Design the hook by which a tool balancer hangs from a closed eye of 14 mm round bar, 40 mm inside. Measured from the hook's lower face and the vertical load axis, an 11.9 mm shaft enters 16 mm from below and is held by a 5 mm cross rivet 8 mm up, with 20 mm between its heads. A sheet latch with wings 14.4 mm apart swings inward on a 3 mm rivet, 9 mm beside the axis and 27 mm up; closed, its outer face rests against the hook's tip 15.5 mm from the axis and 51 mm up. The latch's coil spring, 7.2 mm across and 7 mm long, sits round that rivet and needs a support face 5 mm from the rivet's centre, toward the load axis. The hook must hold 1.47 kN, indoors. We build 8,000 a year.

People work below this hook, so it should bend long before it breaks. It is drop forged in 42CrMo4, which lets the grain follow the bowl, and tempered to 34 HRC. All sections are rounded about one flat parting.

The crown of the bowl lies over the shaft, so the load hangs straight. The bowl takes a 23 mm round and leaves the 14 mm bar free to rock. The back is 17.5 mm deep and 13 mm thick, with its metal gathered toward the inside, where the tension is. At 1.47 kN it sees about 80 MPa as a straight beam, against a yield near 900 MPa.

The shank is 22 mm across round a 12 mm blind bore. Two flat seats, 20 mm apart, take the rivet heads. The cheeks at the latch are 13.6 mm wide and clear its wings. A 7.9 mm slot between them holds the spring, and its floor supports the spring's leg.

CAD program (build123d, mm):

```python
"""Top hook."""

from math import cos, radians, sin
from build123d import *

SHANK_D = 22
SHANK_H = 21
RIVET_Z = 8
RIVET_GRIP = 20
SHAFT_IN = 16
HOOK_BORE = (12, SHAFT_IN + 0.5)
RIVET_HOLE = 5.1
SMALL_RIVET_HOLE = 3.1
PIVOT = 9, 27
CHEEKS, SPRING_SLOT, SLOT_FLOOR, SLOT_Z = 13.6, 7.938, 4, (25.2, 37)
LATCH_BACK = 6.5
LATCH_L = 24
HOOK_ROWS = [  # inner edge, outer edge, thickness, how far the inner bead stands out
    ((9.5, 17), (-10, 17), 13, 0), ((8.5, 27), (-11, 26), 13, 0.3), ((3.5, 36.5), (-14.5, 32.5), 13, 0.8),
    ((-4, 45), (-20, 38.5), 13, 1), ((-9.5, 51.5), (-26, 46), 13, 1), ((-11.5, 58.5), (-29, 59), 13, 1),
    ((-8.5, 66), (-23, 75.5), 13, 1), ((0, 70.5), (-3, 84.5), 13, 1), ((8.5, 67.5), (16, 77), 12, 0.8),
    ((12, 60.5), (22, 64), 10.5, 0.3), ((PIVOT[0] + LATCH_BACK, PIVOT[1] + LATCH_L), (23.5, 55), 9, 0),
    ((21, 46), (25.5, 52.5), 8, 0), ((26, 44.5), (27.5, 51.5), 7, 0), ((29.5, 46.6), (29.7, 49.4), 2.8, 0)]
CUT, ON = Mode.SUBTRACT, (Align.CENTER, Align.CENTER, Align.MIN)


def polar(r, angle):
    return r * cos(radians(angle)), r * sin(radians(angle))


def forward(*point):
    """A place whose z points to the front."""
    return Pos(*point) * Rot(X=90)


def rearward(*point):
    return Pos(*point) * Rot(X=-90)


def outline(*corners):
    """A polygon; a third number rounds that corner."""
    with BuildSketch() as sketch:
        Polygon(*[c[:2] for c in corners], align=None)
        for x, y, radius in (c for c in corners if len(c) == 3):
            fillet(sketch.vertices().sort_by_distance((x, y, 0))[0], radius)
    return sketch.sketch


def turned(*profile, axis=Axis.Y):
    """A solid of revolution from (radius, place along the axis)."""
    with BuildPart() as part:
        with BuildSketch(Plane.XY if axis == Axis.Y else Plane.XZ):
            add(outline(*profile))
        revolve(axis=axis)
    return part.part


def drilled(d, depth):
    return turned((0, 0), (d / 2, 0), (d / 2, -depth), (0, -depth - 0.3 * d), axis=Axis.Z)


def hook_section(inner, outer, thickness, bead):
    """An oval that, with bead 1, becomes a round inner bead with a thinner back."""
    a, b = Vector(inner[0], 0, inner[1]), Vector(outer[0], 0, outer[1])
    points = []
    for k, beaded in enumerate((0, 0.5, 0.89, 1, 0.78, 0.68, 0.62, 0.39, 0)):
        along, oval = polar(1, 22.5 * k)
        points.append(a + (b - a) * (1 - along) / 2 + (0, (oval + bead * (beaded - oval)) * thickness / 2, 0))
    return Face(Wire([Edge.make_spline(points + [Vector(p.X, -p.Y, p.Z) for p in points[-2:0:-1]], periodic=True, parameters=list(range(17)))]))


def hook_forging():
    with BuildPart() as hook:
        loft([hook_section(*row) for row in HOOK_ROWS])
        add(turned((0, -3), (SHANK_D / 2, -3), (SHANK_D / 2, SHANK_H, 1.5), (4, SHANK_H + 2.5), (0, SHANK_H + 2.5), axis=Axis.Z))
        with BuildSketch(Plane.XZ):
            with Locations(PIVOT):
                Circle(4.8)
        extrude(amount=CHEEKS / 2, both=True, taper=7)
        for side in (1, -1):
            split(bisect_by=Plane((0, 0, -2.4), z_dir=(0, *polar(1, 90 + 7 * side))))
        for place in (forward(0, -RIVET_GRIP / 2, RIVET_Z), rearward(0, RIVET_GRIP / 2, RIVET_Z)):  # flat seats for the rivet's heads
            with Locations(place):
                Cone(4.5, 6, 1.5, align=ON, mode=CUT)
    return hook.part


with BuildPart() as hook:
    add(hook_forging())
    split(bisect_by=Plane.XY)
    add(drilled(*HOOK_BORE), rotation=(180, 0, 0), mode=CUT)
    with BuildSketch(Plane.XZ):
        with Locations((0, RIVET_Z)):
            Circle(RIVET_HOLE / 2)
        with Locations(PIVOT):
            Circle(SMALL_RIVET_HOLE / 2)
    extrude(amount=SHANK_D, both=True, mode=CUT)
    with BuildSketch(Plane.YZ.offset(SLOT_FLOOR)):  # room for the latch spring
        with Locations((0, sum(SLOT_Z) / 2)):
            SlotCenterToCenter(SLOT_Z[1] - SLOT_Z[0], SPRING_SLOT, rotation=90)
    extrude(amount=11, mode=CUT)

result = hook.part
```
